Once in 20 s a toy car stands up as a dinosaur and folds down again. One turning piece sets that timing by pushing a roller; weight and a spring push the roller back.

Measured from the shaft's axis, with y outward from the toy's middle:

- The roller is 8 mm across and 3.6 mm wide, y = 12.5 to 16.1. Its axis runs on a straight level line 3.6 mm above the shaft, from 8.5 mm ahead to 18.0 mm ahead.
- In one turn: roller back for 115 degrees, pushed out over 135, held out for 40, let back over 70. The side facing the roller moves down.
- The load is greatest at the start of the push, about 31 N; a child's hand can make it 60 N.
- The steel shaft is 3 mm, knurled from y = 12.4 to 15.7, and ends at y = 16. It passes 0.36 N m at most.
- The gearbox wall ends at y = 12 and a sliding rail begins at y = 16.4. There is room to a radius of 17 mm.
- 200,000 a year, greased.

The roller's path fixes most of the outline: a radius of 5.2 mm while it rests back and 14.3 mm while it is held out, both true arcs so that it does not creep.

What is free is how it moves. The push begins at about 0.8 of its mean speed and ends at about 1.5 times, because the load is greatest first. Short ramps at both ends avoid a knock. As the roller runs above the shaft and the near side moves down, the push stays within 8 degrees of the roller's line through the steady part, so little is lost sideways.

I mould it in acetal, which needs no machining on the track and wears well with grease. The disc is 3.7 mm thick, between y = 12.3 and 16. A solid lobe would sink and spoil the curve, so the outer side is hollowed 1.8 mm deep, which leaves a 1.8 mm rim, a 1.9 mm web and a 7.6 mm hub.

The bore is 0.05 mm tight. At 0.36 N m the knurl sees 360/1.5 = 240 N on 29 mm² (3.1 mm of its length, between the bore's chamfers), about 8 MPa.

CAD program (build123d, mm):

```python
"""Cam."""

import functools
import math
from build123d import *

GRIP = 0.05
WHEEL_D = 42
WHEELBASE = 118
FRONT_AXLE = (WHEELBASE, WHEEL_D / 2)
HIP = (42, 32)
TURRET_X = 71.5
PITCH = 60
C = "on curve"  # third entry of an outline point that a curve passes through


def side(p, y):
    return Vector(p[0], y, p[1])


def polar(centre, radius, degrees):
    return (centre[0] + radius * math.cos(math.radians(degrees)), centre[1] + radius * math.sin(math.radians(degrees)))


def outline(view, points, level):
    corners = [k for k, p in enumerate(points) if len(p) == 2]
    edges = []
    for a, b in zip(corners, corners[1:] + [corners[0] + len(points)]):
        run = [view(points[k % len(points)], level) for k in range(a, b + 1)]
        edges.append(Edge.make_line(*run) if len(run) == 2 else Edge.make_three_point_arc(*run) if len(run) == 3 else Edge.make_spline(run))
    return Wire(edges)


def prism(view, points, start, end):
    return Solid.extrude(Face(outline(view, points, start)), view((0, 0), end) - view((0, 0), start))


def post(view, at, d, foot, top, draft=0.6, r=0.0):
    """A round boss or hole, d across at its foot."""
    start, way = view(at, foot), view(at, top) - view(at, foot)
    taper, plane = way.length * math.tan(math.radians(draft)), Plane(start, z_dir=way)
    solid = Solid.make_cone(d / 2, d / 2 - taper, way.length, plane) if draft else Solid.make_cylinder(d / 2, way.length, plane)
    return solid.fillet(r, [solid.edges().filter_by(GeomType.CIRCLE).sort_by(Axis(start, way))[-1]]) if r else solid


def rod(view, at, d, start, end):
    return post(view, at, d, start, end, 0)


def lead_in(view, at, d, mouth, way):
    """The chamfer at the mouth of a hole that runs in the given way (+1 or -1)."""
    return post(view, at, d + 0.7, mouth - way * 0.05, mouth + way * 0.45, 45)


def join(*shapes):
    add([solid for shape in shapes for solid in shape.solids()])


def cut(*shapes):
    add([solid for shape in shapes for solid in shape.solids()], mode=Mode.SUBTRACT)


HIP_MODULE, HIP_TEETH = 0.8, 16
HIP_RADIUS = HIP_MODULE * HIP_TEETH / 2


def hip_angle(pitch):
    """How far the legs are swung down when the body is pitched and the front wheels stand on the floor."""
    reach, drop = FRONT_AXLE[0] - HIP[0], HIP[1] - FRONT_AXLE[1]
    height = HIP[0] * math.sin(math.radians(pitch)) + drop * math.cos(math.radians(pitch))
    return pitch + math.degrees(math.asin(height / math.hypot(reach, drop)) - math.atan2(drop, reach))


HIP_SWING = hip_angle(PITCH)
STROKE = HIP_RADIUS * math.radians(HIP_SWING)
MODULE = 0.5
PINION_TEETH = 10
TURRET_TEETH = 36
WORM_WHEEL_TEETH, STEP_TEETH, CLUTCH_GEAR_TEETH, CLUTCH_TEETH, OUTPUT_TEETH = 26, 34, 38, 9, 25
OUTPUT_MODULE = 0.8
WORM_D = 5


def centres(a, b, module=MODULE):
    return module * (a + b) / 2


WORM_X = TURRET_X - centres(PINION_TEETH, TURRET_TEETH)
WORM_WHEEL = (WORM_X - WORM_D / 2 - MODULE * WORM_WHEEL_TEETH / 2, 44)
TRAIN_WAYS = (176, 216, 153)  # from each axis to the next
STEP_AXIS = polar(WORM_WHEEL, centres(PINION_TEETH, STEP_TEETH), TRAIN_WAYS[0])
CLUTCH_AXIS = polar(STEP_AXIS, centres(PINION_TEETH, CLUTCH_GEAR_TEETH), TRAIN_WAYS[1])
CAM_AXIS = polar(CLUTCH_AXIS, centres(CLUTCH_TEETH, OUTPUT_TEETH, OUTPUT_MODULE), TRAIN_WAYS[2])
ORIGIN = (0, 0)


def pin_bore(view, d, start, end):
    return [rod(view, ORIGIN, d, start - 1, end + 1), lead_in(view, ORIGIN, d, start, 1), lead_in(view, ORIGIN, d, end, -1)]


CAM_SHAFT_D, CAM_Y = 3, (12.3, 16)
CAM_BASE = 8.5
ROLLER_Z = 47.5
ROLLER_D = 8
CAM_PHASES = (20, 90, 205, 340)  # standing, folding, driving, rising: degrees from the middle of the stand


def ramped(t, ramp):
    """From 0 to 1 at a steady rate, which it takes the given share to reach and to leave."""
    t = min(max(t, 0), 1)
    start = lambda u: u * u / (2 * ramp * (1 - ramp))
    return start(t) if t < ramp else 1 - start(1 - t) if t > 1 - ramp else (t - ramp / 2) / (1 - ramp)


def cam_lift(turn):
    """The share of the stroke at a cam angle. The rise is slowest at first, where the weight bears most."""
    a, b, c, d = CAM_PHASES
    rise = ramped((turn - c) / (d - c), 0.12)
    return 1 - ramped((turn - a) / (b - a), 0.5) + rise * (2 + rise) / 3


def cam_outline(inward=0.0):
    def path(turn):
        ahead, over = CAM_BASE + STROKE * cam_lift(turn), ROLLER_Z - CAM_AXIS[1]
        return polar(polar(ORIGIN, ahead, turn), over, turn + 90)

    def at(turn):
        before, here, after = path(turn - 0.01), path(turn), path(turn + 0.01)
        step = (ROLLER_D / 2 + inward) / math.dist(before, after)
        return (here[0] - (after[1] - before[1]) * step, here[1] + (after[0] - before[0]) * step)

    a, b, c, d = CAM_PHASES
    runs = ((a, b, 28), (b, c, 2), (c, d, 40), (d, a + 360, 2))
    return [(*at(t0 + (t1 - t0) * k / n), *[C] * (k > 0)) for t0, t1, n in runs for k in range(n)]


@functools.cache
def make_cam():
    y0, y1 = CAM_Y
    with BuildPart() as cam:
        join(prism(side, cam_outline(), y0, y1))
        cut(prism(side, cam_outline(1.8), y1 - 1.8, y1 + 1) - rod(side, ORIGIN, 7.6, y0, y1 + 2))
        cut(*pin_bore(side, CAM_SHAFT_D - GRIP, y0, y1))
    return cam.part


result = make_cam()
```
